Design the hinge pin on which a drone's arm folds, 1,200 a year. It passes through a block 32 mm wide, whose two 6 mm aluminium cheeks leave a 20 mm channel, and through the arm's fork in that channel, whose legs lie 5.2 to 9.7 mm either side of the middle; all bores are 4.00 mm, and a latch hook between the legs swings round the pin in a 4.3 mm slot and stops against it. The pin takes up to 3,400 N across its axis when someone leans on the arm, must draw the cheeks in by 0.1 mm to nip the fork's washers, and has to come out from the side with hand tools, outdoors, after years of folding.

The pin must be a bearing and a bolt at once, so I give each job its own length. The ground shank is 3.97 mm in diameter and 31 mm long. Beyond a short relief there is an M3 end for a thin nut.

The shank stops 1 mm inside the far cheek's outer face. The nut therefore pulls on the cheek and not on the shank's shoulder, and can draw the cheeks in. The shank still bears on 4.6 mm of that cheek, so the thread carries no cross load.

In double shear, 3,400 N gives 1,700 / 12.4 = 137 MPa. Shear isn't the difficulty; bending is to be tested, and the fork and the hook wear the pin. I turn the pin from 420 stainless, harden it and grind the shank. The head is 5.5 mm across and only 1.6 mm high, with a slot for a screwdriver to hold it while the nut turns.

The model, in FreeCAD:

```python
"""Pivot pin. A hinge bolt with a ground shank: its origin is under the head, and its M3 end points to -z."""

import FreeCAD as App
import Part
from FreeCAD import Vector

LEAD_IN = 0.4
BLOCK_W = 32
PIVOT_D, PIVOT_PLAY, PIVOT_HEAD, PIVOT_SLOT, PIVOT_SLOT_DEPTH = 4, 0.03, (5.5, 1.6), 1.2, 0.8
PIVOT_SHANK, PIVOT_RELIEF, PIVOT_L = BLOCK_W - 1, (2.3, 0.9), BLOCK_W + 2.5  # the shank bears in both cheeks and ends short of the nut

head, shank, neck = PIVOT_HEAD[0] / 2, (PIVOT_D - PIVOT_PLAY) / 2, PIVOT_RELIEF[0] / 2
points = [(0, -PIVOT_L), (1.1, -PIVOT_L), (1.5, 0.4 - PIVOT_L), (1.5, -PIVOT_SHANK - PIVOT_RELIEF[1]), (neck, -PIVOT_SHANK - PIVOT_RELIEF[1]),
          (neck, -PIVOT_SHANK), (shank - LEAD_IN, -PIVOT_SHANK), (shank, LEAD_IN - PIVOT_SHANK), (shank, 0), (head, 0), (head, PIVOT_HEAD[1] - 0.3),
          (head - 0.3, PIVOT_HEAD[1]), (0, PIVOT_HEAD[1])]
profile = Part.Face(Part.makePolygon([Vector(x, 0, z) for x, z in points + points[:1]]))
part = profile.revolve(Vector(0, 0, 0), Vector(0, 0, 1), 360)

# the slot's cutter runs out past the head on every open side
slot = Part.makeBox(2 * head + 2, PIVOT_SLOT, PIVOT_SLOT_DEPTH + 1,
                    Vector(-head - 1, -PIVOT_SLOT / 2, PIVOT_HEAD[1] - PIVOT_SLOT_DEPTH))

result = part.cut(slot)
Part.show(result)
```
